- Holds an electronic pressure switch upright on a steel frame that a robot moves about.
- Datum: on the frame's top, in the plane of the switch's back; x across, y away from the switch, z up, mm.
- Switch: 53 wide, 16 deep, 30 high, 35 g, standing 3 above the frame. Its two M4 × 20 screws pass through it from the front at x −17, z 13 and x 21, z 26.
- Frame: two M6 threads at x ±17, y 20, for screws with 12 mm washers, driven from above.
- An 8 mm air tube and a lead pull on the switch.
- Damp indoor air.
- 20 a year.

An angle does this job: one leg on the frame, one behind the switch. It is S355 sheet, laser cut, bent once, drilled and tapped, then zinc plated.

The thickness comes from the M4 screws. They are 20 mm long and the switch takes 16 mm, which leaves 4 mm. A 4 mm sheet uses all of that as thread, so no nuts are needed behind. It is also far stiffer than the tube's pull requires.

The upright is 58 mm wide and 33 mm high, which backs the switch over its full width and up to its top, and leaves 7 mm above the upper screw. Only the lowest 5 mm of the switch stand free, where the bend curves away below z 8; both M4 screws sit above that, in the flat. The foot reaches 28 mm back. With a 4 mm inside radius the bend ends at 8 mm, and the washers start at 14 mm, so they lie flat. The foot points away from the switch, where a driver reaches both M6 screws from above.

The model, in CadQuery:

```python
"""Switch bracket."""

import cadquery as cq

CLEAR = {3: 3.4, 4: 4.5, 6: 6.6, 8: 9, 10: 11}
SHEET_T, BEND_R = 4, 4  # sheet thickness and inside bend radius
MONITOR_SCREWS = ((-17, 13), (21, 26))
BRACKET_W, BRACKET_H, BRACKET_FOOT, BRACKET_SCREW = 58, 33, 28, (17, 20)

bend = BEND_R + SHEET_T
bracket = (
    cq.Workplane("YZ")
    .moveTo(bend, 0)
    .lineTo(BRACKET_FOOT, 0)
    .lineTo(BRACKET_FOOT, SHEET_T)
    .lineTo(bend, SHEET_T)
    .tangentArcPoint((SHEET_T, bend), relative=False)
    .lineTo(SHEET_T, BRACKET_H)
    .lineTo(0, BRACKET_H)
    .lineTo(0, bend)
    .tangentArcPoint((bend, 0), relative=False)
    .close()
    .extrude(BRACKET_W / 2, both=True)
)
bracket = bracket.cut(
    cq.Workplane("XY")
    .pushPoints([(s * BRACKET_SCREW[0], BRACKET_SCREW[1]) for s in (-1, 1)])
    .circle(CLEAR[6] / 2)
    .extrude(SHEET_T)
)
bracket = bracket.cut(
    cq.Workplane("XZ").pushPoints(MONITOR_SCREWS).circle(4 / 2).extrude(-SHEET_T)
)

result = bracket
```
